Two swinging blades of a rotary mower need a carrier that hangs under the spindle and turns with it at 2,236 rpm.

Datum: the spindle's axis and the underside of its flange. The flange is 78 mm in diameter, with two M10 threads 27 mm either side of the axis. A pilot of 25 mm diameter stands 5 mm down from it. The blades pivot 260 mm from the axis, opposite each other, on bushes with a 20 mm spigot that enters the carrier from below. They are 5 mm thick and must swing freely right round beneath it. The tips reach radius 400.

Each blade pulls outward with 5.4 kN, and the drive gives 42 N m at peak. Stones strike the blades, and the rotor must balance. Annual quantity: 200.

A flat symmetrical bar balances by its shape and leaves the space below free for the blades. I cut it by laser from 8 mm S355. A forged bar would need a die, which 200 a year don't pay for.

It is 576 mm long and tapers from 81 mm wide at the middle to 55 at the pivots, since the pull grows toward the axis. At a pivot (55 − 20) × 8 = 280 mm² carries 5.4 kN, or 19 MPa. At the middle the bar's own half adds about 8.3 kN, and 13.7 kN on 445 mm² is 31 MPa. The blades hang below the bar, so they pull 6.7 mm under its mid-plane and also bend it with 5.4 kN × 6.7 mm = 36 N m. On 35 × 8² / 6 = 373 mm³ at a pivot that is 97 MPa, and on 593 mm³ at the middle at most 61. Together that makes 116 and 92 MPa, against a yield point of 355. The rest is reserve for the bushes' own pull and for stones.

The 25.3 mm centre hole fits over the pilot, and the two bolts hold the bar to the flange. The spigot holes are drilled and reamed, because they carry the blades' pull. They and the seats are kept free of paint.

CAD program (build123d, mm):

```python
"""Blade carrier. z = 0 is its underside; the spindle's flange rests on its top face, at z = 8."""

import math
from build123d import *

NEAR, FAR = SIDES = (-1, 1)
LINK_T = 8
CLEAR = {4: 4.5, 5: 5.5, 6: 6.6, 8: 9, 10: 10.5, 12: 13}
SHAFT_D = 25
BLADE_PIVOT_R = 260
BLADE_SPIGOT = 20
CARRIER_W = 70
CARRIER_BOLT_R = 27


def rounded(corners):
    """A face through corners (x, y) or (x, y, radius)."""
    spots, edges, ends = [Vector(c[0], c[1]) for c in corners], [], []
    for k, corner in enumerate(corners):
        here, radius = spots[k], corner[2] if len(corner) > 2 else 0
        a, b = (spots[k - 1] - here).normalized(), (spots[(k + 1) % len(spots)] - here).normalized()
        half = math.radians(a.get_angle(b)) / 2
        ends.append((here + a * radius / math.tan(half), here + b * radius / math.tan(half)) if radius else (here, here))
        edges.append(radius and Edge.make_three_point_arc(ends[-1][0], here + (a + b).normalized() * radius * (1 / math.sin(half) - 1), ends[-1][1]))
    lines = [Edge.make_line(ends[k - 1][1], ends[k][0]) for k in range(len(ends)) if (ends[k - 1][1] - ends[k][0]).length > 1e-6]
    face = Face(Wire(lines + [e for e in edges if e]))
    return face if face.normal_at().Z > 0 else -face


def plate(outline, t, holes=()):
    """A flat piece from its corners and its holes ((x, y), d)."""
    with BuildPart() as flat:
        with BuildSketch():
            add(rounded(outline))
            for at, d in holes:
                with Locations(at):
                    Circle(d / 2, mode=Mode.SUBTRACT)
        extrude(amount=t)
    return flat.part


end, half = BLADE_PIVOT_R + 28, CARRIER_W / 2
holes = [((0, 0), SHAFT_D + 0.3)] + [((way * r, 0), d) for way in SIDES for r, d in ((CARRIER_BOLT_R, CLEAR[10]), (BLADE_PIVOT_R, BLADE_SPIGOT))]

result = plate([(-end, -26, 22), (0, -half - 6, 400), (end, -26, 22), (end, 26, 22), (0, half + 6, 400), (-end, 26, 22)], LINK_T, holes)
```
